In a robot joint, a pin stops the motor when power fails. I need the wheel that it catches. The wheel sits on a 21.96 mm shaft and must turn freely on it, because it is clamped only by friction linings, 32 × 40 mm, one on each face. They slip at up to 1.9 N m.

All radii are from the shaft's axis. The pin's head is 5.4 mm in diameter and stands at radius 29.8. It starts 0.5 mm below the wheel and rises 2.5 mm. A thin rod of 1.5 mm, at radius 32, pushes the pin down and must never be touched by the wheel.

The shaft runs at up to 3,030 rpm. Once it has stopped, the pin must leave it no more than a quarter turn. Expect repeated knocks. The air is dry, and 9,000 are needed a year.

A quarter turn at most means four arms. They are 6 mm wide, on a hub 41 mm across that covers the linings fully.

The arms end at radius 30.6. That leaves 0.65 mm to the rod, yet reaches past the pin's middle, so the pin meets a straight flank and isn't pushed aside by a rounded tip.

The wheel is 1.5 mm thick, so a pin that rises 2.5 mm from 0.5 mm below ends 0.5 mm above it. At 1.9 N m the pin pushes with 1.9 / 0.029 = 65 N. The arm's root sees about 63 MPa, so wear and knocks decide the material, not strength: hard spring steel strip.

The shape is flat and the number is 9,000 a year, so it is blanked. The tips have 0.75 mm radii, half the thickness, which spares the punch. The roots have 3 mm radii. The 22.1 mm bore runs free on the shaft.

CAD program (CadQuery, mm):

```python
"""Large star wheel. Its arms reach past the middle of the brake pin, and so meet it with their straight flanks."""

from math import hypot, sqrt
import cadquery as cq

STAR, STAR_ARMS, STAR_ARM, STAR_PLAY = 1.5, 4, 6, 0.65
ROD_TIP_D = 1.5

end_r = 11
brake_r, star_hub_r = 32, 20.5
star_r = brake_r - ROD_TIP_D / 2 - STAR_PLAY

flank = sqrt(star_r**2 - (STAR_ARM / 2) ** 2)
arm = (
    cq.Workplane("XY")
    .moveTo(0, -STAR_ARM / 2)
    .lineTo(flank, -STAR_ARM / 2)
    .threePointArc((star_r, 0), (flank, STAR_ARM / 2))
    .lineTo(0, STAR_ARM / 2)
    .close()
    .extrude(STAR)
)

star = cq.Workplane("XY").circle(star_hub_r).extrude(STAR)
for k in range(STAR_ARMS):
    star = star.union(arm.rotate((0, 0, 0), (0, 0, 1), 360 / STAR_ARMS * k))

star = (
    star.edges("|Z")
    .filter(lambda e: hypot(e.Center().x, e.Center().y) < star_hub_r + 0.1)
    .fillet(3)
)
star = (
    star.edges("|Z")
    .filter(lambda e: hypot(e.Center().x, e.Center().y) > star_r - 0.1)
    .fillet(STAR / 2)
)
star = star.cut(cq.Workplane("XY").circle(end_r + 0.05).extrude(STAR))

result = star
```
